- Fixed shaft for a rope pulley, high up between the front and back posts of a press.
- Datum: the pulley's mid-plane. Post inner faces are 107.5 mm and outer faces 125.5 mm to either side; each post has a 23 mm hole.
- The pulley turns on a plain bush of 22 mm bore. Its closed guard has a 23 mm bore and ends 15.5 mm to either side of the datum. Pulley and guard must stay in the middle.
- Rope load: 2.6 kN downward at the pulley, now and then.
- The shaft can only be pushed in endways through the posts, with pulley and guard already held between them.
- It must not work loose or slide out.
- 1,000 a year.

The bush asks for a smooth running surface, so the body is ground to 21.95 mm from C45 bright bar.

Something must hold the guard in the middle, but an ordinary circlip can't be slid on once the shaft is in both posts. Two grooves, 19.8 mm in diameter and 1.3 mm wide, take crescent rings that snap on from the side. They start 15.9 mm from the middle, 0.4 mm clear of the guard. These grooves are the weakest section: 1.3 kN on a lever of 97 mm gives 126 Nm, or 165 MPa, which C45 carries.

The ends are threaded M20 over 33 mm for a washer and a self-locking nut outside each post. The step from body to thread lies inside the post, so the full diameter bears on the post's inner part. Overall length is 314 mm. Blackening protects it indoors.

CAD program (FreeCAD, mm):

```python
"""Upper shaft."""

import FreeCAD as App
import Part
from FreeCAD import Vector

BUSH_PLAY = 0.05
CIRCLIP_PLAY = 0.4
SHAFT_D = 22
SHAFT_L = 314
SHAFT_THREAD = 33
GUARD_H = 15.5
CRESCENT_SEAT = 19.8


def turn(*corners):
    """Revolves a half section, given as (diameter, z), about z."""
    points = [Vector(d / 2, 0, z) for d, z in corners]
    section = Part.Face(Part.makePolygon(points + points[:1]))
    return section.revolve(Vector(0, 0, 0), Vector(0, 0, 1), 360)


def groove(inner, outer, z, width):
    base = Vector(0, 0, z)
    return Part.makeCylinder(outer / 2, width, base).cut(Part.makeCylinder(inner / 2, width, base))


def circlip_grooves(d, width, inside):
    return [groove(d, 2 * d, z, width) for z in (-inside - width, inside)]


end, d = SHAFT_L / 2, SHAFT_D - BUSH_PLAY
half = [(0, end), (17, end), (20, end - 1.5), (20, end - SHAFT_THREAD - 5), (d, end - SHAFT_THREAD - 6)]
shaft = turn(*half, *[(d, -z) for d, z in half[::-1]])
# for crescent rings, which go on from the side, between the posts
for ring in circlip_grooves(CRESCENT_SEAT, 1.3, GUARD_H + CIRCLIP_PLAY):
    shaft = shaft.cut(ring)

result = shaft
Part.show(result)
```
